- Closes the open end of a robot's spring balancer, and holds the springs in when a fitter unhooks the balancer.
- The can's end is flat: 268 mm inside, 300 mm outside, with twelve M8 threads on a 284 mm circle.
- In use the piston comes to 4 mm below that end. Its face is a ring from 146 to 256 mm across.
- Once unhooked, the piston rises against the lid and presses with 10 kN until it is drawn back.
- The hall is dusty, and the outside is visible.
- Make 400 a year.

Most of the time this is a dust cover, but it must be safe with 10 kN behind it. A sheet cover would be a risk to the fitter, so it is turned from a sawn slice of C45 and painted.

The rim is 10 mm thick and covers the can's full 300 mm. Inside, a dish 220 mm across and 16 mm deep leaves a flat ring on which the piston's edge lands, close to the screws. The load therefore has a short way to go: at the step in the rim it bends the metal by 10,000 × 17 / (π × 250) = 216 N mm per mm, or about 13 MPa. Each of the twelve M8 screws takes 0.83 kN.

The middle rises to 24 mm on the outside, 250 mm across, with 8 mm of steel over the dish.

Unmarked, the lid would pass for a plain dust cover, but if its screws are undone while the balancer is unhooked, the springs throw out lid and piston with up to 10 kN. So a printed polyester label of 100 × 60 mm, sealed under clear film against dust and wiping, is stuck on the flat middle, over the paint: "Springs under load, 10 kN. Never undo these screws while the balancer is unhooked."

CAD program (OpenSCAD, mm):

```openscad
// Balancer lid.

$fn = 96;

LEAD = 1;  // lead-in chamfer
M8_CLEARANCE = 9;
CAN_R = 150;
CAN_MOUTH = 268;
LID_RIM = 10;
LID_N = 12;
LID_SCREW_R = (CAN_R + CAN_MOUTH / 2) / 2;

LID_TOP_R = 125;
LID_HEIGHT = 24;
RECESS_R = 110;
RECESS_DEPTH = 16;
eps = 1;

// Half the section, with a chamfer on every corner that stands out
module outline() {
    polygon([
        [RECESS_R + LEAD, 0],
        [CAN_R - LEAD, 0],
        [CAN_R, LEAD],
        [CAN_R, LID_RIM - LEAD],
        [CAN_R - LEAD, LID_RIM],
        [LID_TOP_R, LID_RIM],
        [LID_TOP_R, LID_HEIGHT - LEAD],
        [LID_TOP_R - LEAD, LID_HEIGHT],
        [0, LID_HEIGHT],
        [0, RECESS_DEPTH],
        [RECESS_R, RECESS_DEPTH],
        [RECESS_R, LEAD]
    ]);
}

module screw_holes() {
    for (k = [0 : LID_N - 1])
        rotate([0, 0, 15 + 360 * k / LID_N])
            translate([LID_SCREW_R, 0, -eps])
                cylinder(d = M8_CLEARANCE, h = LID_RIM + 2 * eps);
}

// bears the springs' 10 kN once the rod is unpinned; a label on its flat middle warns of them
module balancer_lid() {
    difference() {
        rotate_extrude($fn = 360) outline();
        screw_holes();
    }
}

balancer_lid();
```
